- This spacer carries a motor's power socket on the back of its connector box.
- Datum: the socket's axis, and the box's back face.
- Box: a 34 mm opening, a ring-shaped seal in a recess 42.5 mm across that the spacer must press flat, and four M3 threads on a 37 mm square. The box's foot lies 25 mm below the axis.
- Socket: a flange 45 mm square and 3 mm thick, with the same screw pattern and an O-ring of 38.5 mm mean diameter in its front face. In front of the flange stand a 34 mm neck, 6 mm long, and an insulator, 9 mm long.
- The leads need their bending room, so the insulator may enter the box by 3 mm at most.
- It is also the earth path from socket to box.
- IP65 and coolant spray; 2,000 a year.

The insulator sets the thickness under the flange. With 7 mm of metal there, it enters the box by 9 - 7 = 2; screwed straight to the box it would take 9 from the leads.

A380, die cast, carries the earth current, and the cored holes save drilling from solid. Both sides are milled, since one presses on the box's seal and the other on the socket's O-ring.

The plate is 49 square and 10 thick, so its lower edge stays above the box's foot. On the rear, a pocket 45.2 square and 3 deep takes the flange flush and shields its edges. The 34.2 bore clears the neck, and four 3.4 holes let the socket's own screws reach the box. No further fasteners are needed.

Toward the box the plate has a neck, 46.5 square and 2 deep, which still covers the 42.5 recess all round.

The model, in OpenSCAD:

```openscad
// Socket plate.

$fn = 96;

CLEAR_3 = 3.4;
DIE_DRAFT = 1.5;
SOCKET_SCREWS = 37;
PLATE = 49;
PLATE_T = 10;
PLATE_NECK = 46.5;
PLATE_NECK_L = 2;
PLATE_CORNER = 5;
PLATE_FILLET = 0.8;
NECK_CORNER = 4;
NECK_DRAFT = 5;
// the socket's square flange lies in a pocket of the plate
SOCKET_FLANGE = 45;
SOCKET_FLANGE_T = 3;
SOCKET_CORNER = 3;
SOCKET_PLAY = 0.2;
SOCKET_NECK_D = 34;

eps = 0.01;

function square_of(pitch) =
    [for (s = [[1, 1], [-1, 1], [-1, -1], [1, -1]]) s * pitch / 2];

// one corner of the drafted plate, with its top edge rounded
module plate_corner() {
    z = PLATE_T - PLATE_FILLET;
    x = PLATE_CORNER - (z - PLATE_NECK_L) * tan(DIE_DRAFT)
        - PLATE_FILLET / cos(DIE_DRAFT);
    steps = 12;
    rotate_extrude()
        polygon(concat(
            [[0, PLATE_NECK_L], [PLATE_CORNER, PLATE_NECK_L]],
            [for (i = [0 : steps])
                let (a = DIE_DRAFT + (90 - DIE_DRAFT) * i / steps)
                [x + PLATE_FILLET * cos(a), z + PLATE_FILLET * sin(a)]],
            [[0, PLATE_T]]
        ));
}

module plate_blank() {
    pocket = SOCKET_FLANGE + SOCKET_PLAY;
    difference() {
        union() {
            hull()
                for (p = square_of(PLATE - 2 * PLATE_CORNER))
                    translate(p) plate_corner();
            hull()
                for (p = square_of(PLATE_NECK - 2 * NECK_CORNER))
                    translate(p)
                        cylinder(h = PLATE_NECK_L + eps,
                                 r1 = NECK_CORNER - PLATE_NECK_L * tan(NECK_DRAFT),
                                 r2 = NECK_CORNER + eps * tan(NECK_DRAFT));
        }
        translate([0, 0, PLATE_T - SOCKET_FLANGE_T])
            linear_extrude(SOCKET_FLANGE_T + eps)
                offset(r = SOCKET_CORNER)
                    square(pocket - 2 * SOCKET_CORNER, center = true);
    }
}

difference() {
    plate_blank();
    translate([0, 0, -eps])
        cylinder(h = PLATE_T + 2 * eps, d = SOCKET_NECK_D + SOCKET_PLAY);
    for (p = square_of(SOCKET_SCREWS))
        translate([p[0], p[1], -eps])
            cylinder(h = PLATE_T + 2 * eps, d = CLEAR_3);
}
```
